Three stations on a laboratory deck, a microscope, a capper and a pipette, each need an upright to carry their tools. The same piece must serve all three.

Heights are from the foot, on the front face's centre line:
- Slides or brackets, up to 64 wide, on four M5 screws in a 46 square, centred at 113, 277 or 363. The pipette's slide lies across the column, on a base 364 long. Screws enter 8 mm.
- A gripper with an ISO 9409-1-31.5-4-M5 face at 67: 19.9 pilot 3 long, 5 mm pin 5 long, to the right.
- Foot: two M8 screws from below, 36 apart, 20 behind the front face, entering up to 16 mm.
- Worst load: the pipette pushes up to 200 N vertically, 281 in front of the face and up to 150 to either side.
- Wiped with alcohol.
- Thirty a year.

A plain bar is enough here: 6061-T6, 60 x 40, sawn, milled square at the foot to 420, and then drilled and tapped. A sawn foot only 0.2 out of square over its 40 would lean the top by 2 mm. The gripper's pilot bore has a flat floor and is milled in the same clamping as the front holes. All three hole patterns and the gripper's face go into every piece, so one drilling programme and one spare cover three stations. The price is that every station leaves holes unused, on the pipette's column 12 threads, the pilot bore and the pin hole, and a cloth with alcohol would not reach into them. So the holes that its station does not use are degreased, filled from the floor up with neutral-cure silicone and struck off flush, as a slide or gripper may lie over them. A day later the silicone has cured some 2 mm deep, and the tools go on. This comes before the tools because the capper's slide and gripper would be in the way of four of the holes. The spare stays unfilled until its station is known.

I count only the rear 34 of the 40 mm depth, to allow for the gripper's pilot and pin holes. The middle of that section lies 23 behind the face, so the push makes 200 x (0.281 + 0.023) = 61 N m at the foot. Even then the section modulus is 60 x 34² / 6 = 11,560 mm³ and the stress about 5 MPa. The sideways offset adds 30,000 / (34 x 60² / 6) = 1.5 MPa. The depth therefore serves stiffness and thread length more than strength.

Front threads are M5, 16 deep. The gripper gets a 20 mm pilot bore 4 deep and a pin hole 6 deep, each 1 mm deeper than what enters it. The two M8 threads in the foot are 20 deep, on the middle of the section, so full-length screws do not bottom.

The model, in build123d:

```python
"""Column. Its face looks to the front from y = 0."""

import math
from build123d import *

TOOL_PCD = 31.5
TOOL_PILOT = 20
TOOL_PIN = 5
SLIDE_PATTERN = 46
COLUMN = (60, 40, 420)
COLUMN_PATTERNS = (113, 277, 363, 67)
COLUMN_SCREWS = 36


def grid(xs, ys):
    return [(x, y) for x in xs for y in ys]


def square(along, across=None, x=0, y=0):
    """The four corners of a hole pattern about (x, y)."""
    across = across or along
    return grid((x - along / 2, x + along / 2), (y - across / 2, y + across / 2))


def circle(d, count, start=0):
    return [(d / 2 * math.cos(a), d / 2 * math.sin(a)) for a in (math.radians(start + 360 * k / count) for k in range(count))]


def row(pitch, count, middle=0):
    return [middle + pitch * (k - (count - 1) / 2) for k in range(count)]


def holes(points, d, depth=None, on=Plane.XY):
    """Holes in the part being built, from the face that lies in the plane; right through without a depth."""
    with Locations(on), Locations(*points):
        Hole(d / 2, depth)


def block(x0, x1, y0, y1, z0, z1, mode=Mode.ADD):
    with Locations((x0, y0, z0)):
        Box(x1 - x0, y1 - y0, z1 - z0, align=Align.MIN, mode=mode)


def shifted(points, x=0, y=0):
    return [(u + x, v + y) for u, v in points]


# Before the tools go on, the front holes that the station does not use are filled flush with neutral-cure silicone
w, d, high = COLUMN
with BuildPart() as column:
    block(*row(w, 2), 0, d, 0, high)
    holes(sorted({spot for z in COLUMN_PATTERNS[:3] for spot in square(SLIDE_PATTERN, y=z)}), 5, 16, Plane.XZ)
    holes(shifted(circle(TOOL_PCD, 4, 45), y=COLUMN_PATTERNS[3]), 5, 16, Plane.XZ)  # ISO 9409-1-31.5-4-M5
    holes([(0, COLUMN_PATTERNS[3])], TOOL_PILOT, 4, Plane.XZ)
    holes([(TOOL_PCD / 2, COLUMN_PATTERNS[3])], TOOL_PIN, 6, Plane.XZ)
    holes(grid(row(COLUMN_SCREWS, 2), [d / 2]), 8, 20)

result = column.part
```
